- Closes the controller's case inside a prosthetic forearm and keeps the circuit board down.
- Datum: underside of the case, which lies on a flat battery; x along, y across, from the centre.
- Case: 53 x 28 mm, corners 2.5 mm, rim at z 8. The closed box may be 9 mm high.
- Three ledges on its long sides, 5 mm wide and 0.6 mm proud, undersides at z 1.5: at x -12 on the +y side, at x -19 and 19 on the -y side.
- Board: top at z 3.7. Four pins, 2 mm across, rise through it to z 5.7 at (-21.5, 9), (21.5, 9), (-12.5, -9.5) and (12.5, -9.5).
- Opened a few times in its life, without tools.
- 200 a year.

There is no room for screws in a 9 mm box, so the lid snaps on. I print it in PA12, which bends without cracking and needs no mould.

The plate is 1 mm thick. Four posts of 4.6 mm reach from it to the board's top and keep it from lifting, but don't press it on its seats; their 2.3 mm bores slip over the pins.

Three hooks run down outside the case. Each arm is 1 mm thick and 6.75 mm long, and its tooth catches 0.5 mm under a ledge. Snapping on strains it by 1.5 x 1 x 0.5 / 6.75² = 1.6 %, acceptable for a few openings. The hooks end 0.2 mm above the battery, so the case still lies flat. Their uneven places, one against two, let the lid snap on only one way round.

The teeth have 0.25 mm of room under the ledges: their catching faces lie at z 1.25, the ledges at 1.5. PA12 prints to about 0.2 mm, so with only 0.05 mm of room some lids wouldn't snap home. The board can lift 0.25 mm, which leaves it well on its pins.

The part in OpenSCAD (millimetres):

```openscad
// Controller lid.

$fn = 96;

CONTROLLER = [53, 28, 9];
CASE_WALL = 1;
CONTROL_BOARD = [50, 25, 1];
CONTROL_HOLES = [[-21.5, 9], [21.5, 9], [-12.5, -9.5], [12.5, -9.5]];
CONTROL_Z = 2.7;
LID_HOOKS = [[-12, 1], [-19, -1], [19, -1]];  // x, side
HOOK_W = 5;
eps = 0.01;

long = CONTROLLER[0];
wide = CONTROLLER[1];
high = CONTROLLER[2];

// The teeth catch 0.25 below the case's ledges, so that every printed lid snaps home.
hook = [
    [-1, high], [-1, high - CASE_WALL], [0.8, high - CASE_WALL],
    [0.8, 1.25], [0.1, 1.25], [0.1, 0.9], [0.8, 0.2], [1.8, 0.2], [1.8, high]
];

module plate(r = 2.5) {
    translate([0, 0, high - CASE_WALL])
        linear_extrude(CASE_WALL)
            offset(r)
                square([long - 2 * r, wide - 2 * r], center = true);
}

// Cylinders at the control board's holes, from z0 to z1.
module discs(d, z0, z1) {
    for (c = CONTROL_HOLES)
        translate([c[0], c[1], z0])
            cylinder(d = d, h = z1 - z0);
}

module lid_hook(x, side) {
    translate([x - HOOK_W / 2, 0, 0])
        rotate([90, 0, 90])
            linear_extrude(HOOK_W)
                polygon([for (p = hook) [side * (wide / 2 + p[0]), p[1]]]);
}

difference() {
    union() {
        plate();
        discs(4.6, CONTROL_Z + CONTROL_BOARD[2], high - CASE_WALL + eps);
    }
    discs(2.3, CONTROL_Z, CONTROL_Z + 3.4);
}
for (h = LID_HOOKS)
    lid_hook(h[0], h[1]);
```
